Rollers support a sliding couch top from below, and they need something to run on. Lengthwise, y = 0 is the middle of the top's frame, with the patient's head toward +y. Heights start at the rollers' crests, z = 0.

The frame's 12 mm aluminium plate has its underside at z = 44. It has eight countersunk holes for M8 x 25 screws, 160 mm apart, symmetrical about y = 0. The rollers are 52 mm in diameter, overlap the running surface by 19 mm and press with up to 4 kN each. The level running surface must cover y = -200 to 550.

When the top is drawn back it leaves the rollers at the +y end, and it may return up to 2 mm low. A thin signal lead must cross at y = -598, z = 16. Twenty a year.

Contact pressure picks the steel. A 4 kN roller on a 19 mm wide line gives 0.418 x √(4,000 x 206,000 / (19 x 26)) = about 540 MPa. Mild steel starts to yield below the surface at about 1.67 x 235 = 390, while bright C45, with a yield near 400, holds to about 670.

So I saw bright C45 bar of 20 x 45 mm to 1,220 mm and mill its upper edge to 44. It fills the height between rollers and plate, and standing on edge it also stiffens the thin frame. The bar's drawn surface is good enough to roll on and only needs oil.

The +y end is milled to a ramp, 2.5 mm over 40 mm, which lifts a top that comes back 2 mm low on to the rollers.

Eight blind M8 threads in the upper edge take the frame's screws, so the running face stays whole. A 9 mm cross hole passes the lead.

CAD program (build123d, mm):

```python
"""Frame track. Here the middle of the top's frame is y = -1065, and the rollers' crests are z = 1174."""

import math
from functools import cache
from typing import NamedTuple
from build123d import *

FRAME_Y = (-1690, -440)
FRAME_Z = (1174, 1230)
BAR_T = 12
LONG_RAIL_L = 1220
TRACK_X = 216
TRACK_W = 20
TRACK_RAMP = (40, 2.5)
FRAME_PLATE_Z = FRAME_Z[1] - BAR_T
FRAME_MID = sum(FRAME_Y) / 2
PITCH = {3: 0.5, 4: 0.7, 5: 0.8, 6: 1, 8: 1.25, 10: 1.5, 12: 1.75, 16: 2, 20: 2.5}
TAP_DRILL = {3: 2.5, 4: 3.3, 5: 4.2, 6: 5, 8: 6.8, 10: 8.5, 12: 10.2, 16: 14, 20: 17.5}
SUNK = "ISO10642"
DRILL_POINT = 118


def rounded(corners, inset=0.0):
    """A face through anticlockwise corners (u, v) or (u, v, radius), with every side moved in by inset."""
    points, ends, edges = [Vector(*c[:2]) for c in corners], [], []
    for k, corner in enumerate(corners):
        before, after = (points[k] - points[k - 1]).normalized(), (points[(k + 1) % len(points)] - points[k]).normalized()
        turn = math.atan2(before.cross(after).Z, before.dot(after))
        inward = Vector(0, 0, 1).cross(before + after).normalized()
        tip = points[k] + inward * inset / math.cos(turn / 2)
        radius = corner[2] - math.copysign(inset, turn) if len(corner) > 2 else 0
        lead = radius * abs(math.tan(turn / 2))
        ends.append((tip - before * lead, tip + inward * math.copysign(radius / math.cos(turn / 2) - radius, turn), tip + after * lead))
    for k, (start, middle, end) in enumerate(ends):
        edges.append(Edge.make_line(ends[k - 1][2], start))
        if (end - start).length > 1e-6:
            edges.append(Edge.make_three_point_arc(start, middle, end))
    return Face(Wire(edges))


def lengthwise(x):
    """The plane of y and z at x."""
    return Plane.YZ.offset(x)


def level(z):
    return Plane.XY.offset(z)


def plate(plane, corners, thickness, mode=Mode.ADD):
    """An outline on a plane, extruded along its normal."""
    extrude(plane * rounded(corners), thickness, dir=plane.z_dir, mode=mode)


def about(half, middle=0):
    return middle - half, middle + half


def rod(d, span, plane=Plane.XY, at=(0, 0), mode=Mode.ADD):
    """A cylinder along a plane's normal."""
    add(plane * Pos(*at, span[0]) * Solid.make_cylinder(d / 2, span[1] - span[0]), mode=mode)


def bore(d, span, plane=Plane.XY, at=(0, 0)):
    rod(d, span, plane, at, Mode.SUBTRACT)


def grid(us, vs):
    return [(u, v) for u in us for v in vs]


class Bolts(NamedTuple):
    """A set of screws. Each seat lies on the tapped piece's face, with z toward the head; grip is what they clamp."""
    kind: str
    thread: int
    length: int
    grip: float
    seats: list

    def at(self, *places):
        return self._replace(seats=[place * seat for place in places for seat in self.seats])


def seats(plane, points, flip=False):
    return [plane.location * Pos(*point) * Rot(180 * flip, 0, 0) for point in points]


def holes(places, profile):
    """A revolved hole at each place."""
    with Locations(*places):
        add(Solid.revolve(Plane.XZ * rounded(profile), 360, Axis.Z), mode=Mode.SUBTRACT)


def thread_depth(bolts):
    return bolts.length - bolts.grip + 2 * PITCH[bolts.thread]


def tap_for(bolts, through=0):
    """Tapped holes: through a wall of that thickness, or blind with three pitches of drilled hole below."""
    r, core, depth = bolts.thread / 2, TAP_DRILL[bolts.thread] / 2, thread_depth(bolts)
    floor = depth + 3 * PITCH[bolts.thread]
    blind = [(0, -floor - core / math.tan(math.radians(DRILL_POINT / 2))), (core, -floor), (core, -depth), (r, -depth)]
    holes(bolts.seats, [*([(0, -through), (r, -through)] if through else blind), (r, 0), (0, 0)])


TRACK_SCREWS = Bolts(SUNK, 8, 25, BAR_T, seats(level(FRAME_PLATE_Z), grid(about(TRACK_X), [FRAME_MID + 160 * (k - 3.5) for k in range(8)])))
KEY_LEAD = (FRAME_Y[0] + 27, 1190)


@cache
def make_frame_track():  # it stiffens the frame, and its ramp leads it onto the rollers
    with BuildPart() as piece:
        (start, end), low = about(LONG_RAIL_L / 2, FRAME_MID), FRAME_Z[0]
        plate(lengthwise(TRACK_X - TRACK_W / 2), [(start, low), (end - TRACK_RAMP[0], low), (end, low + TRACK_RAMP[1]), (end, FRAME_PLATE_Z), (start, FRAME_PLATE_Z)], TRACK_W)
        tap_for(TRACK_SCREWS)
        bore(9, about(TRACK_W), lengthwise(TRACK_X), KEY_LEAD)
    return piece.part


result = make_frame_track()
```
